This cap closes the lower end of an injection barrel and leads the melt from its 26 mm bore into the nozzle, at up to 270 °C and 1,829 bar. Measured up from the barrel's end face, the barrel has an M40 x 2 thread from 0 to 18 mm and a flat sealing face round the bore at 22 mm; the nozzle comes from below with an M20 x 1.5 stud that seals on its end at -6 mm, an 8 mm melt bore and a hexagon that begins at -22.5 mm; and at the end of its stroke the screw's tip narrows from 24.5 mm across at 17 mm to 3 mm at 0.5 mm. The joint must stay tight metal to metal, is tightened on the bench before the barrel is fitted, and 300 caps are needed a year.

Melt at 183 N/mm² on the 26 mm bore pushes the cap off with 97 kN, so the joint needs more preload than that. A hexagon 50 mm across flats takes 1,200 N m, and 1,200 / (0.16 x 0.040 m) = 188 kN.

That force goes onto a raised land only 26 to 33 mm across, or 324 mm². At full pressure at least (188 - 97) kN / 324 mm² = 280 MPa remains, more than the melt's 183. If melt crept over the whole land it would lift with 157 kN, still under the preload. The flange stops 0.5 mm short of the barrel's end, so no other end face touches.

Inside, a cone from 26 to 8 mm follows the screw's tip, which leaves little melt to stagnate.

H13 keeps its hardness at melt temperature. The cap is turned, hardened and lapped on the land, and the roots of the relief behind its M40 thread are rounded by 1 mm against cracking. The corner at the floor of the nozzle socket, which would invite a crack if it were sharp, is rounded by 0.5 mm. The floor stays flat to 19.5 mm across, so the chamfered end of the nozzle's stud clears the radius.

CAD program (OpenSCAD, mm):

```openscad
// End cap.

$fn = 96;
eps = 0.01;

HARD_R = 1;  // at the shoulders and thread reliefs of hardened pieces

BARREL_D = 60;
END_CAP_T = 22;
END_CAP_HEX = [50, 18];  // across flats, height
CAP_STUD = [40, 2, 21, 3.5];  // diameter, pitch, tip, end
MELT_BORE = 8;
CAP_LAND = [33, 1];  // diameter, rise
CAP_CONE = [15, -0.5];  // the cone stays 1.7 from the screw's tip at the end of the stroke
NOZZLE_SOCKET = [20, 1.5, -6, -END_CAP_T];  // thread, pitch, floor, low end
SOCKET_R = 0.5;  // at the socket's floor; it clears the nozzle's stud
SCREW_D = 26;

// Revolves corners [diameter, z].
module turn(profile) {
    rotate_extrude()
        polygon([for (p = profile) [p[0] / 2, p[1]]]);
}

// A threaded end with its filleted relief, from the shoulder up to the tip.
function stud_end(d, pitch, tip, end, shoulder) =
    let (root = d - 1.5 * pitch, lead = 0.75 * pitch)
    concat(
        [for (a = [90:-10:0]) [root + 2 * HARD_R * (1 - cos(a)), shoulder + HARD_R * (1 - sin(a))]],
        [for (a = [0:10:90]) [root + 2 * HARD_R * (1 - cos(a)), end - HARD_R * (1 - sin(a))]],
        [[d, end], [d, tip - lead], [root, tip]]
    );

module end_cap_blank() {
    thread = NOZZLE_SOCKET[0];
    floor_z = NOZZLE_SOCKET[2];
    low = NOZZLE_SOCKET[3];
    top = END_CAP_T;
    wide = CAP_CONE[0];
    narrow = CAP_CONE[1];
    land = CAP_LAND[0];
    rise = CAP_LAND[1];

    turn(concat(
        [[thread + 1, low], [BARREL_D - 6, low], [BARREL_D, low + 2], [BARREL_D, -0.5]],
        stud_end(CAP_STUD[0], CAP_STUD[1], CAP_STUD[2], CAP_STUD[3], -0.5),
        [
            [land + rise, top - rise], [land, top], [SCREW_D, top],
            [SCREW_D, wide], [MELT_BORE, narrow], [MELT_BORE, floor_z]
        ],
        [for (a = [90:-10:0]) [thread + 0.5 - 2 * SOCKET_R * (1 - cos(a)), floor_z - SOCKET_R * (1 - sin(a))]],
        [
            [thread + 0.5, floor_z - 3],
            [thread, floor_z - 3], [thread, low + 0.5]
        ]
    ));
}

across = END_CAP_HEX[0];
height = END_CAP_HEX[1];

difference() {
    end_cap_blank();
    translate([0, 0, -END_CAP_T - eps])
        linear_extrude(height = height + eps)
            difference() {
                circle(r = BARREL_D);
                circle(r = across / 2 / cos(30), $fn = 6);
            }
}
```
